- Front shell of a small robot's left hand. With a back shell it forms a fixed hand with fingers and a thumb.
- It holds a stick of up to 12 mm, weighing 50 g, about 68 mm below the elbow axis.
- Datum: the elbow axis on the arm's middle plane; y is up and x points away from the body. The shells meet on that plane.
- Forearm: it ends in a flat tongue, 19 wide and 10 thick, that reaches down to y = -54. A shoulder above the tongue ends at y = -33.5.
- One 2.2 mm tapping screw, head 4.2 across, goes in from the front at x = 0, y = -41, through the tongue into the back shell.
- The back shell has two 2 mm sockets, at (9, -80) and (12.5, -58).
- Worst load: the elbow servo stalls with the fingertips blocked at y = -90, which puts 19 N sideways on them.
- 12,000 needed each year.

A fixed grip is enough for a 50 g stick, so the hand has no moving part: the fingers curve round an opening about 18 mm across, and the thumb narrows it to 14 mm, and to less toward the palm. Hard plastic alone does not hold a bare stick of 12 mm. Pushed up, the stick meets thumb and palm on faces that close at about 67°, so it stays only with a friction of tan 33.5° = 0.66; ABS gives 0.5 at most, and the stick drops out. So a self-adhesive strip of sponge rubber, 1.5 mm thick and 30 mm wide, is packed with the robot and wound round the stick. One turn makes a 12 mm stick 15 mm across; a thinner one gets as many turns as the gap will take. The 14 mm gap squeezes that one turn by a third. Rubber that takes 35 kPa at a quarter squeeze then presses with at least 20 kPa on about 70 mm² of the thumb, which is 1.4 N. With a friction of 0.5 on thumb and fingers, 2 x 0.5 x 1.4 = 1.4 N holds the stick, which weighs 0.5 N; how firmly it sits when the arm swings is to be tested. Two moulded ABS shells with 1.7 mm walls keep it light at the end of the arm. Only the fingertips, solid over their last 5 mm, and the posts under the pegs, 4 mm across, are thicker; the outside may sink there.

The sideways load decides the inside. The tongue bears at the wrist, near y = -34.5, and on a rib at y = -50.5. With 19 N at the fingertips the rib takes 19 x 55.5 / 16 = 66 N. Front and back ribs together offer about 6 mm², so the pressure is 11 MPa, which ABS bears.

The screw sits in a well in the palm, with 1.6 mm of plastic under its head. One screw would let the shells twist, so two pegs, 4 mm long, enter the back. The outer faces are drafted from the parting plane, and the mould needs no slide. A shallow line marks the knuckles.

The model, in CadQuery:

```python
"""Left hand front."""

import math
import cadquery as cq

DRAFT = 1
CORE_DRAFT = 0.6
RIB = 1.2
PLAY = 0.1
SEAM = (0.6, 0.3)  # width and depth of a moulded line
FLOOR = 1.6  # under a screw head in a well
TAPPING = dict(head=4.6, clear=2.4)
CHEEK_OUT = 25
HAND_END = 90
WRIST, WRIST_GAP, WRIST_SCREW = 32.4, 1.2, (0, -41)
TENON_W = 19
TENON_HALF = 5
HAND_WALL, KNUCKLE = 1.7, -71
HAND_RIB, HAND_PEGS, PEG_D, PEG_LONG = -50.5, ((9, -80), (12.5, -58)), 2, 4  # the rib that grips the tenon's end, and the pegs between the halves
HAND_ROWS = [(-30, -15.3, 15.3, 16.4, 4.4), (-40, -16.2, 16.4, 16.9, 5), (-50, -17.2, 18, 17.3, 5.6), (-60, -17.2, 18.8, 17, 5.8), (-70, -16.5, 17.6, 16, 5.4), (-80, -16, 14.2, 14.6, 4.6), (-HAND_END, -16, 9, 12.5, 3.4)]  # y, x0, x1, half depth, edge radius
GRIP = [(0, -68.5, 9.5), (-26, -67, 4), (-26, -100, 4), (-1.5, -100, 4)]
THUMB, THUMB_HALF = [(-9, -57, 7), (-11, -75, 4)], 9.5  # 14 from the fingers, to squeeze a stick wrapped in sponge rubber to 15


def outline(circles, inset=0, z=0):
    """The band drawn anticlockwise round a row of circles, moved in by inset."""
    rims = [(x, y, r - inset) for x, y, r in circles]
    normals = []
    for (ax, ay, ra), (bx, by, rb) in zip(rims, rims[1:] + rims[:1]):
        normals.append(math.atan2(by - ay, bx - ax) - math.acos((ra - rb) / math.hypot(bx - ax, by - ay)))
    path = cq.Workplane("XY", origin=(0, 0, z))
    for k, (x, y, r) in enumerate(rims):
        start, end = normals[k - 1], normals[k]
        sweep = (end - start) % math.tau
        first, middle, last = [(x + r * math.cos(t), y + r * math.sin(t)) for t in (start, start + sweep / 2, end)]
        path = path.lineTo(*first) if k else path.moveTo(*first)
        path = path.threePointArc(middle, last)
    return path.close().val()


def oblong(x0, x1, y0, y1, r):
    return [(x0 + r, y0 + r, r), (x1 - r, y0 + r, r), (x1 - r, y1 - r, r), (x0 + r, y1 - r, r)]


def slab(circles, z0, z1, inset=0):
    """A drafted block, widest at z0."""
    lean = abs(z1 - z0) * math.tan(math.radians(DRAFT))
    return cq.Workplane(obj=cq.Solid.makeLoft([outline(circles, inset, z0), outline(circles, inset + lean, z1)], True))


def post(at, root, tip, d, draft=CORE_DRAFT):
    """A round post or core pin, d across at its tip."""
    foot = cq.Plane(origin=(at[0], at[1], root), xDir=(0.8, 0.6, 0), normal=(0, 0, tip - root))
    height = abs(tip - root)
    if draft:
        pin = cq.Solid.makeCone(d / 2 + height * math.tan(math.radians(draft)), d / 2, height)
    else:
        pin = cq.Solid.makeCylinder(d / 2, height)
    return cq.Workplane(obj=pin.moved(foot.location))


def rib(a, b, root, tip, t=RIB, draft=CORE_DRAFT):
    """A drafted wall from a to b, t thick at its tip."""
    (ax, ay), (bx, by) = a, b
    height = abs(tip - root)
    more = height * math.tan(math.radians(draft))
    foot = cq.Plane(origin=((ax + bx) / 2, (ay + by) / 2, root), xDir=(bx - ax, by - ay, 0), normal=(0, 0, tip - root))
    return cq.Workplane(foot).rect(math.hypot(bx - ax, by - ay) + 2 * more, t + 2 * more).extrude(height, taper=draft)


def hand_body(inset):
    """The left hand's front half: a palm lofted along the arm, the grip cut out of it, and the thumb."""
    sections, lean = [], math.tan(math.radians(1.5))
    for y, x0, x1, high, r in HAND_ROWS:
        corners = [(x0 + 2, -6, 2), (x1 - 2, -6, 2), (x1 - r - lean * high, high - r, r), (x0 + r + lean * high, high - r, r)]
        sections.append(outline(corners, inset).moved(cq.Location((0, y, 0), (1, 0, 0), 90)))
    ends = slab(oblong(-40, 40, -HAND_END + 0.2 + 2 * inset, -WRIST - WRIST_GAP, 5), 0, CHEEK_OUT, inset)
    palm = cq.Workplane(obj=cq.Solid.makeLoft(sections)).intersect(ends).cut(slab(GRIP, CHEEK_OUT, -1, -inset))
    thumb = slab(THUMB, 0, THUMB_HALF - inset, inset).faces(">Z").edges().fillet(3 - inset)
    return cq.Workplane(obj=max(palm.solids().vals(), key=lambda s: s.Volume())).union(thumb)


# the hollow shell, with the moulded line at the knuckle
seam = rib((11, KNUCKLE), (25, KNUCKLE), -1, CHEEK_OUT, SEAM[0], 0).cut(hand_body(SEAM[1]))
half = hand_body(0).cut(hand_body(HAND_WALL)).cut(seam)

# the screw well, the rib and the bosses of the pegs
inside = hand_body(HAND_WALL / 2)
supports = [
    post(WRIST_SCREW, CHEEK_OUT, TENON_HALF, TAPPING["head"] + 2 * RIB),
    rib((-20, HAND_RIB), (20, HAND_RIB), CHEEK_OUT, 2, 1),
    *[post(at, CHEEK_OUT, 0, PEG_D + 2) for at in HAND_PEGS],
]
for support in supports:
    half = half.union(support.intersect(inside))

for at in HAND_PEGS:
    half = half.union(post(at, 1, -PEG_LONG, PEG_D - PLAY))

# the opening for the tenon, and the screw's way through the well
half = (
    half.cut(rib((0, -WRIST + 2), (0, HAND_RIB - RIB), -1, TENON_HALF, TENON_W + PLAY))
    .cut(post(WRIST_SCREW, CHEEK_OUT + 1, TENON_HALF + FLOOR, TAPPING["head"]))
    .cut(post(WRIST_SCREW, TENON_HALF + FLOOR + 1, TENON_HALF - 0.5, TAPPING["clear"], 0))
)

result = half
```
